- This part joins a guided slide, hidden behind a fixed cover, to the glue head in front of it.
- Datum: u along the travel, v up, w forward; u and v start at the middle of the four guide blocks.
- MGN12C blocks at u ±31, v ±28, tops at w 26; each has M3 threads 15 mm apart along u and 20 mm along v.
- Belt clamp: top face at w 21.5, M3 threads at u ±13.5, v 3.9, with a 4 mm dowel midway.
- Head: back face at w 54, M4 screws at u ±38.3, v ±50; 4 mm dowel holes at u 0, v ±50.
- Fixed cover: w 46 to 49, v ±41. Fixed lips start at v ±46 and end at w 45.
- Sensor flag on the end at u −50: M3 at v −29 and −23, w 29.
- Load: 71 N hanging, of which 30 N acts 80 mm ahead of the head's back face. Belt thrust up to 157 N.
- 300 a year.

The only way from the blocks to the head is through two 5 mm slots, so the part is a channel with thin arms above and below the cover. I mill it from 6061-T6 plate. The block seats are cut in one set-up and both arm tips in the other, so each group of faces lies in one plane.

The arms are 3 mm thick and lie 1 mm from cover and lips. They are 100 mm long, and only 12 mm of each stands free. With 35.5 N on each, bending is 35.5 x 12 / (100 x 3² / 6) = 2.8 MPa. The payload's 30 N x 80 mm adds 28 N of push and pull between them, as their middles lie 87 mm apart.

In front of the lips the arms widen into flanges 8 mm thick, which hold the head's M4 threads and dowels. The 8 mm base plate takes counterbored block screws. A pad on its back reaches down to the belt clamp, where a reamed hole takes the belt's thrust through the dowel.

CAD program (CadQuery, mm):

```python
"""X carriage."""

import cadquery as cq

PITCH = {3: 0.5, 4: 0.7, 5: 0.8, 6: 1, 8: 1.25}
CLEAR = {3: 3.4, 4: 4.5, 5: 5.5, 6: 6.6, 8: 9}
COUNTERBORE = {3: (6, 3), 4: (7.5, 4.5), 5: (10, 5.2)}
COUNTERSINK = {3: 6.72, 4: 8.96}  # ISO 10642
LEAD_IN, RUN_OUT, REAM_STOCK, REAM_RUN_OUT = 0.5, 3, 0.2, 1  # a tap's run-out is in pitches
PRESS, SLIP = 0.02, 0.03  # a reamed hole under or over its dowel
GUIDE_H = 13
BLOCK_HOLES = (15, 20)
BEAM_FLOOR_Y = 496
LIP_V = 46
RAIL_V = 28
WHEEL_D, BACK = 18.34, 1.2
SEAT, LENGTH, BLOCK = 13, 100, 31
CARRIAGE_T = 6
CLAMP_TOP = 21.5
CLAMP_L = 38
CLAMP_OUT = 3
CLAMP_IN = 10.8
CLAMP_V = -6.5
EDGE_V = 38.3
SENSOR_V = 35.5
FLAG_HOLES = (6.5, 12.5)
X_PLATE_T, ARM_T, ARM_V, ARM_OUT, ARM_FLANGE = 8, 3, 50, 55, 8
Z_BACK_Y = 442


def grid(a, b, at=(0, 0)):
    return [(at[0] + i * a / 2, at[1] + j * b / 2) for i in (-1, 1) for j in (-1, 1)]


def both_sides(half):
    """A whole outline from its right half."""
    return half + [(-a, b) for a, b in reversed(half)]


BELT_BACK = WHEEL_D / 2 + BACK
CLAMP_Y = BELT_BACK + CLAMP_V
CLAMP_SCREWS = [(-13.5, CLAMP_Y), (13.5, CLAMP_Y)]
BLOCK_SCREWS = [s for at in grid(2 * BLOCK, 2 * RAIL_V) for s in grid(*BLOCK_HOLES, at)]

X_UNDER, ARM_TIP = SEAT + GUIDE_H, BEAM_FLOOR_Y - Z_BACK_Y
X_TOP = X_UNDER + X_PLATE_T
X_PAD = (BELT_BACK - CLAMP_IN - 1, BELT_BACK + CLAMP_OUT)
ARM_EDGE = LIP_V - 1
ARM_IN, ARM_NECK = ARM_EDGE - ARM_T, ARM_TIP - ARM_FLANGE
X_CARRIAGE_SECTION = both_sides([(ARM_EDGE, X_UNDER), (ARM_EDGE, ARM_NECK), (ARM_OUT, ARM_NECK), (ARM_OUT, ARM_TIP), (ARM_IN, ARM_TIP), (ARM_IN, X_TOP)])


def make_x_carriage():
    """A channel, milled all over, whose thin arms pass the slots above and below the beam's cover; the pad on its back carries the belt clamp"""
    end = LENGTH / 2
    pad = cq.Workplane("XY", origin=(0, X_PAD[0], CLAMP_TOP)).box(
        CLAMP_L, X_PAD[1] - X_PAD[0], X_UNDER - CLAMP_TOP, centered=(True, False, False)
    )
    carriage = cq.Workplane("YZ").polyline(X_CARRIAGE_SECTION).close().extrude(end, both=True).union(pad)

    # The holes for guide blocks, belt clamp and flag.
    clamp_depth = X_TOP - CLAMP_TOP
    carriage = (
        carriage.copyWorkplane(cq.Workplane("XY", origin=(0, 0, X_TOP)))
        .pushPoints(BLOCK_SCREWS)
        .cboreHole(CLEAR[3], *COUNTERBORE[3], depth=X_PLATE_T)
        .pushPoints(CLAMP_SCREWS)
        .cskHole(CLEAR[3], COUNTERSINK[3], 90, depth=clamp_depth)
    )
    dowel = 4 + SLIP
    carriage = (
        carriage.copyWorkplane(cq.Workplane("YX", origin=(0, 0, CLAMP_TOP)))
        .pushPoints([(CLAMP_Y, 0)])
        .cskHole(dowel, dowel + 2 * LEAD_IN, 90, depth=clamp_depth)
    )
    flag_screws = [(X_UNDER + CARRIAGE_T / 2, v - SENSOR_V) for v in FLAG_HOLES]
    carriage = (
        carriage.copyWorkplane(cq.Workplane("ZY", origin=(-end, 0, 0)))
        .pushPoints(flag_screws)
        .hole(3, 6)
        .pushPoints(flag_screws)
        .hole(3 - PITCH[3], 6 + RUN_OUT * PITCH[3])
    )

    dowel = 4 - PRESS
    arm_dowels = [(0, -ARM_V), (0, ARM_V)]
    return (
        carriage.copyWorkplane(cq.Workplane("XY", origin=(0, 0, ARM_TIP)))
        .pushPoints(grid(2 * EDGE_V, 2 * ARM_V))
        .hole(4, ARM_FLANGE)
        .pushPoints(arm_dowels)
        .cskHole(dowel, dowel + 2 * LEAD_IN, 90, depth=5)
        .pushPoints(arm_dowels)
        .hole(dowel - REAM_STOCK, 5 + REAM_RUN_OUT)
    )


result = make_x_carriage()
```
